Room air is drawn through a pump cabinet and leaves by a duct stub on its top. This part carries the stub and closes the joint to the cabinet.

Datum: the duct's axis, on the upper face of the cabinet's cover.

- Stub: steel tube, 50.8 mm outside, 1.2 mm wall, standing upright. It stays on this part for good.
- Cover: 1.2 mm sheet with a 48.4 mm opening and four M4 threads on a 75 mm circle, at 45° to the cover's sides. The screw heads are 8 mm across.
- The rear panel has the same opening and threads, and the duct may be moved there.
- A latch head on the cover begins 53 mm from the axis.
- It carries the stub and the pull of a light 50 mm hose.
- Clean room, 15 to 30 °C; one per cabinet, 1,500 a year.

A flat ring is enough, since it only spreads a hose's pull over four screws. It is laser-cut from 1.2 mm DC01, the same thickness as the stub's wall, so that both edges take the weld's heat alike. Ring and stub are powder-coated together after welding.

The tube stands in the ring and rests on the rim of the cover's smaller opening. The bore is 51.2 mm. At 50.8 mm, the tube's own size, it would leave no play: a tube slightly over size, or a cut slightly under, wouldn't go together. The weld easily bridges the 0.2 mm a side. The four 4.5 mm holes lie on the 75 mm circle. That leaves (75 - 50.8) / 2 - 4 = 8.1 mm between a screw head and the tube, for the weld and the screwdriver.

The outside is 95 mm. This leaves 7.7 mm of metal beyond each hole and keeps 5.5 mm away from the latch head. The evenly spaced holes fit the rear opening as well.

The part in build123d (millimetres):

```python
"""Vent flange."""

import math
from build123d import *

Z = Vector(0, 0, 1)
ORIGIN = (0, 0, 0)
CUT = Mode.SUBTRACT
CLEAR = {3: 3.4, 4: 4.5, 5: 5.5, 6: 6.6, 8: 9}  # clearance holes
SHEET = 1.2
VENT_D = 50.8
VENT_FLANGE = 95
VENT_PCD = 75
VENT_PLAY = 0.2  # a side, so that the tube enters; the weld bridges it


def facing(at, way=Z, across=None):
    """The place at a point, with its z along a way."""
    return Location(Plane(origin=at, x_dir=across, z_dir=way))


def circle_of(d, count, start=45, centre=(0, 0)):
    turns = [math.radians(start + 360 * i / count) for i in range(count)]
    return [(centre[0] + d / 2 * math.cos(a), centre[1] + d / 2 * math.sin(a)) for a in turns]


def rod(d, length, places=(ORIGIN,), way=Z, mode=Mode.ADD):
    with Locations(*[facing(p, way) for p in places]):
        Cylinder(d / 2, length, align=(Align.CENTER, Align.CENTER, Align.MIN), mode=mode)


def drill(d, depth, places=(ORIGIN,), way=Z):
    rod(d, depth, places, way, CUT)


def ring(d, bore, length):
    with BuildPart() as piece:
        rod(d, length)
        if bore:
            drill(bore, length)
    return piece.part


bore = VENT_D + 2 * VENT_PLAY

with BuildPart() as disc:
    add(ring(VENT_FLANGE, bore, SHEET))
    drill(CLEAR[4], SHEET, circle_of(VENT_PCD, 4))

result = disc.part
```
